In the front of an indoor robot's skirt, a distance sensor looks out of a recess with half-round ends, 65.4 mm wide, 25.4 mm high and about 21 mm deep at its centre. The sensor's two round ultrasonic transducers are 16 mm in diameter, lie 13 mm to each side of the recess's centre, and stand 2 mm out of its floor. We need 100 a year of a cover that hides this floor, looks like a dark window, and neither touches nor covers the transducers. It is wiped with a cloth and carries no load.

Ultrasound doesn't pass a closed pane, so the transducers must look through it. I cut the pane by laser from 2 mm dark acrylic: the cut edge comes out clean, the colour goes right through, and there is no paint to wear off under a cloth. At 2 mm thick its face is flush with the transducers, so there is no step to catch dirt or shade the sound.

The outline is 64.8 x 24.8 mm with half-round ends, 0.3 mm clear of the recess all round. Two 16.6 mm holes leave the same 0.3 mm round the transducers, which keeps their vibration out of the pane. The narrowest bridge, above and below each hole, is 4.1 mm. The flat back gives the adhesive its area on the recess's floor.

CAD program (CadQuery, mm):

```python
"""Sonar pane."""

import cadquery as cq

SIDES = (1, -1)  # left, right
SONAR_PORT = (70, 30, 281, -216)


def punch(sketch, spots, d):
    """Round holes in the sketch in hand."""
    return sketch.pushPoints(spots).circle(d / 2)


CUP_PLAY, CUP_WALL, PANE_T = 0.6, 2, 2
SONAR_EYES = 26
SONAR_EYE_D = 16


def pane(w, h, holes=()):
    less = 2 * CUP_PLAY + 2 * CUP_WALL
    outline = cq.Workplane("XY").slot2D(w - less, h - less)
    if holes:
        outline = punch(outline, holes, SONAR_EYE_D + 0.6)
    return outline.extrude(PANE_T)


result = pane(*SONAR_PORT[:2], [(s * SONAR_EYES / 2, 0) for s in SIDES])
```
